A tool cabinet for garages needs a work surface that shrugs off knocks and dropped parts.

- It lies on a flat steel deck 1.2 mm thick. Datum: middle of the deck's width, cabinet's front face, deck's top.
- The side walls rise 18 mm above the deck, with inner faces at x = ±558.8. At the two front corners the posts rise too, with rear faces at y = 1.2. Nothing rises at the back, where the body ends at y = 480.
- The deck has holes for 4.2 × 16 tapping screws from below: round ones at y = 50 and fore-and-aft slots 14 × 4.8 at y = 430, each at x = −420, 0 and 420.
- Load: 2,250 N spread over the surface.
- Oil, wet parts and seasonal damp. The surface must stand above the side walls, and hands and sleeves rub its edges.
- 3,000 a year.

Dropped parts dent thin steel, so I choose hardwood: a finger-jointed, edge-glued maple panel, routed to size and lacquered against oil and damp.

It is 20 mm thick, which puts the surface 2 mm above the side walls. It also leaves 4 mm of wood over the 16 mm deep pilot holes. These are 3 mm in diameter for the 4.2 mm screws and are drilled on the router.

The grain runs along the length, where wood hardly moves, so 1,115 mm leaves only 1.3 mm at each end. Across the 476 mm depth it does move. The front screws fix it, and the rear ones can slide almost 5 mm either way in the deck's slots. A swelling of 1% over the 380 mm between the rows needs 3.8 mm. The front edge starts at y = 2, 0.8 mm behind the posts, and the rear edge is free to grow.

The upright corners have a 3 mm radius and the top edge a 1 mm chamfer, for hands and sleeves.

CAD program (OpenSCAD, mm):

```openscad
// Worktop.

$fn = 96;

WIDTH = 1120;
DEPTH = 480;
WORKTOP_L = WIDTH - 5;
WORKTOP_W = DEPTH - 4;
WORKTOP_T = 20;
WORKTOP_R = 3;
WORKTOP_CHAMFER = 1;
FIXING_XS = [-420, 0, 420];
FIXING_YS = [50, DEPTH - 50];
PILOT_D = 3;
PILOT_DEPTH = 16;

eps = 0.01;

module worktop() {
    translate([0, DEPTH / 2, 0])
        hull()
            for (x = [-1, 1], y = [-1, 1])
                translate([x * (WORKTOP_L / 2 - WORKTOP_R), y * (WORKTOP_W / 2 - WORKTOP_R), 0]) {
                    cylinder(r = WORKTOP_R, h = WORKTOP_T - WORKTOP_CHAMFER);
                    cylinder(r = WORKTOP_R - WORKTOP_CHAMFER, h = WORKTOP_T);
                }
}

// Pilot holes in the underside
module pilots() {
    for (x = FIXING_XS, y = FIXING_YS)
        translate([x, y, -eps])
            cylinder(d = PILOT_D, h = PILOT_DEPTH + eps);
}

difference() {
    worktop();
    pilots();
}
```
